Two of a quadcopter's four rotors turn clockwise, seen from above. Each has two separate blades, and this brief is for one such blade.

- The rotor is 660 mm across; the blade's pivot stands 32 mm from the rotor's axis.
- It swings on a steel bush of 10 mm, between two PTFE washers 20 mm across that lie 5.7 mm apart. A disc spring above presses them on the root with 225 N, and gives way to small differences in its thickness.
- The hub's boss has a radius of 15 mm about the rotor's axis.
- Each blade lifts 13.5 N in hover at 2,560 rpm, for most of the flight, and 26.5 N at 3,600 rpm.
- Blades are replaced in pairs after knocks, so they must come out alike.
- Salt spray, rain and strong sun.
- 800 a year.

Repeatable weight and twist call for a mould, and 800 a year carry one. Glass-filled nylon, PA6-GF30, is stiff and tough enough to survive knocks.

The chord grows to 58 mm at 96 mm radius and falls to 14 at the tip. The pitch drops from 23 to 8 degrees, since the tip meets the air fastest. Thickness runs from 5.7 mm near the root to 1.6 at the tip, with edges of 0.7 mm that the mould can fill.

With a mass moment of about 0.0077 kg m, the pull at 377 rad/s is 1,100 N. Beside the bush, 17.9 × 5.7 mm carries it at 11 MPa. The tip rises 10 mm, so that pull and lift largely cancel in bending.

The root is 5.7 mm thick and rounded to 14 mm about the pivot, which leaves 3 mm to the boss. Its bore is 10.1 mm. Slight draft on the root's sides lets it leave the mould.

The part in CadQuery (millimetres):

```python
"""Blade CW."""

import math
import cadquery as cq

SLIP = 0.1  # the bore's play on the bush, on the diameter
PIVOT = 32
PIVOT_BUSH_D = 10
ROTOR_R = 330
ROOT = 5.7
ROOT_WIDE = 28
ROOT_LONG = 12
BLADE_FROM, BLADE_STEP, BLADE_EDGE = 42, 12, 0.7
BLADE = [
    (BLADE_FROM, 25, 4.7, 0, 0), (54, 38, 5, 3, 0), (72, 49, 5, 18, 0.3), (96, 58, 4.3, 23, 0.8), (126, 57, 3.6, 19, 1.5),
    (170, 50, 3.1, 15, 3), (220, 42, 2.6, 12, 5), (270, 33, 2, 10, 7), (306, 25, 1.5, 9, 9), (ROTOR_R, 14, 0.9, 8, 10)]


def fair_line(points):
    """Close points along a spline."""
    curve = cq.Edge.makeSpline([cq.Vector(*p) for p in points])
    return [(p.x, p.y) for p in curve.positions([k / 800 for k in range(801)])]


def along(line, x):
    """The value of a fair line at x."""
    k = next((k for k in range(1, len(line)) if line[k][0] >= x), len(line) - 1)
    (x0, v0), (x1, v1) = line[k - 1], line[k]
    return v0 + (v1 - v0) * (x - x0) / (x1 - x0)


BLADE_LINES = [fair_line([(row[0], row[k]) for row in BLADE]) for k in (1, 2, 3, 4)]
BLADE_RADII = range(BLADE_FROM, ROTOR_R + 1, BLADE_STEP)


def blade_point(radius, share, face=0):
    """A point of the anticlockwise blade, share of the chord behind its leading edge, on its upper (1) or lower (-1) face or on the chord (0)."""
    chord, thick, pitch, rise = (along(line, radius) for line in BLADE_LINES)
    ahead, pitch = (0.5 - share) * chord, math.radians(pitch)
    camber = 0.25 * min(1, (radius - BLADE_FROM) / 40)
    swell = thick * 2.6 * math.sqrt(share) * (1 - share) * (0.5 + face * camber)
    return cq.Vector(radius - PIVOT, ahead * math.cos(pitch), rise + ahead * math.sin(pitch) + face * (BLADE_EDGE / 2 + swell))


def make_blade_ccw():
    """Its origin is the pivot, in the middle of the root."""
    shares = (0, 0.04, 0.12, 0.25, 0.42, 0.6, 0.8, 1)
    sections = []
    for radius in BLADE_RADII:
        upper, lower = (
            cq.Edge.makeSpline([blade_point(radius, s, face) for s in shares], parameters=[s ** 0.7 for s in shares])
            for face in (1, -1)
        )
        sections.append(cq.Wire.assembleEdges([
            upper,
            cq.Edge.makeLine(upper.endPoint(), lower.endPoint()),
            lower,
            cq.Edge.makeLine(lower.startPoint(), upper.startPoint()),
        ]))
    root = (
        cq.Workplane("XY")
        .center(ROOT_LONG / 2 - 3, 0)
        .slot2D(ROOT_LONG - 6 + ROOT_WIDE, ROOT_WIDE)
        .extrude(ROOT / 2, both=True, taper=2)
    )
    bore = cq.Workplane("XY").cylinder(ROOT, (PIVOT_BUSH_D + SLIP) / 2)
    return cq.Workplane(obj=cq.Solid.makeLoft(sections)).union(root).cut(bore)


result = make_blade_ccw().mirror("XZ")
```
